- End plate of a finned coil: it holds the tubes, hangs the coil on a wall, and stops air from escaping round the coil's end.
- Datum: foot of the coil, midway between its tube rows; y toward the rear panel, z up.
- Tubes: 24 of copper, 8 across, widened to 8.3 after fitting. Twelve at y -10.8, from z 18.75; twelve at y 10.8, from z 6.25; pitch 25.
- Wall: its face runs from y -74.8 at z 0 to y -27.3 at z 300, leaning 9°.
- M4 screws come through the wall 10 beyond the fins' end, at z 48 and 246.
- The rear panel's inside is at y 25.2. The case's side is 31.7 beyond the fins.
- Load: half the coil, about 0.8 kg, with transport jolts.
- Outdoor air and rain.

The plate must reach from the wall to the rear panel to close the end of the air space, so its outline is a tapered quadrilateral. It is wide at the foot, narrow at the top, and stops 0.5 mm short of the panel.

I make it of 1 mm aluminium 5052. It resists weather without paint, and it lets collars be drawn round the tube holes. Each hole is 8.2 mm, so the 8 mm tubes slide in and grip when they are widened. The collar adds 1.5 mm to the sheet's 1 mm, so each tube bears on 2.5 mm and not on a sharp edge.

An 18 mm flange is bent along the sloping edge, away from the fins, to lie flat on the wall. It has two 5.4 mm holes for self-clinching M4 nuts, since nobody can hold a loose nut there.

The part in OpenSCAD (millimetres):

```openscad
// Condenser left cheek. The origin is the brief's datum, but x is the brief's y, and y its z.
// z runs along the tubes: the fins begin at z 0, and the plate lies below it.

$fn = 96;

DEPTH = 200;
T = 0.8;
T_CLINCH = 1;
TAB = 18;
SEAM = 0.5;
REAR = DEPTH / 2;
CLINCH_HOLE = 5.4;
LEAN = 9;
KNEE_Y = -19;
KNEE_Z = 350;
TUBE_PITCH = 25;
ROW_PITCH = TUBE_PITCH * sin(60);
FIN_HOLE = 8.2;
CHEEK_COLLAR = 1.5;
CONDENSER_Y = 74;
CONDENSER_Z = 460;
CONDENSER_TUBES = 12;
CHEEK_SCREW = 10;  // from the fins' end to the screws
CONDENSER_H = CONDENSER_TUBES * TUBE_PITCH;
CONDENSER_SCREWS = [160, 360];  // up the wall from its knee, which lies 110 below the coil's foot
FLANGE_INSET = 4;  // up the slope, from the coil's foot to the flange; the flange's top stays 7.6 below the coil's
eps = 0.01;

wall = KNEE_Y + (CONDENSER_Z - KNEE_Z) * tan(LEAN) + T / cos(LEAN) - CONDENSER_Y;
edge = REAR - T - SEAM - CONDENSER_Y;
root = wall + 2 * T_CLINCH / cos(LEAN);
low = -SEAM;
high = CONDENSER_H + SEAM;

function arc(c, r, from, to, steps = 24) =
    [for (i = [0 : steps]) let (a = from + (to - from) * i / steps) c + r * [cos(a), sin(a)]];

// A coil's tubes, in two staggered rows.
module at_tubes(count) {
    for (k = [0 : count - 1]) {
        translate([-ROW_PITCH / 2, (k + 0.75) * TUBE_PITCH, 0]) children();
        translate([ROW_PITCH / 2, (k + 0.25) * TUBE_PITCH, 0]) children();
    }
}

// The section of the folded flange, with its foot along x.
module folded(t) {
    bend = [2 * t, 2 * t];
    polygon(concat(
        [[4 * t, 0], [4 * t, t]],
        arc(bend, t, 270, 180),
        [[t, TAB], [0, TAB]],
        arc(bend, 2 * t, 180, 270)
    ));
}

// The flange runs up the leaning wall.
module flange() {
    translate([wall, 0, 0])
        rotate([0, 0, -LEAN])
            translate([0, CONDENSER_H - FLANGE_INSET, 0])
                rotate([90, 0, 0])
                    linear_extrude(CONDENSER_H - 2 * FLANGE_INSET)
                        folded(T_CLINCH);
}

module screw_holes(reach = 4) {
    for (along = CONDENSER_SCREWS)
        translate([KNEE_Y - CONDENSER_Y + along * sin(LEAN),
                   KNEE_Z - CONDENSER_Z + along * cos(LEAN),
                   CHEEK_SCREW])
            rotate([0, 0, -LEAN])
                rotate([0, 90, 0])
                    cylinder(d = CLINCH_HOLE, h = 2 * reach, center = true);
}

// The coil's end plate, with a collar for each tube.
module condenser_cheek() {
    difference() {
        union() {
            linear_extrude(T_CLINCH)
                polygon([
                    [root + low * tan(LEAN), low],
                    [edge, low],
                    [edge, high],
                    [root + high * tan(LEAN), high]
                ]);
            at_tubes(CONDENSER_TUBES)
                cylinder(d = FIN_HOLE + T_CLINCH, h = T_CLINCH + CHEEK_COLLAR);
            flange();
        }
        at_tubes(CONDENSER_TUBES)
            translate([0, 0, -eps])
                cylinder(d = FIN_HOLE, h = T_CLINCH + CHEEK_COLLAR + 2 * eps);
        screw_holes();
    }
}

mirror([0, 0, 1]) condenser_cheek();
```
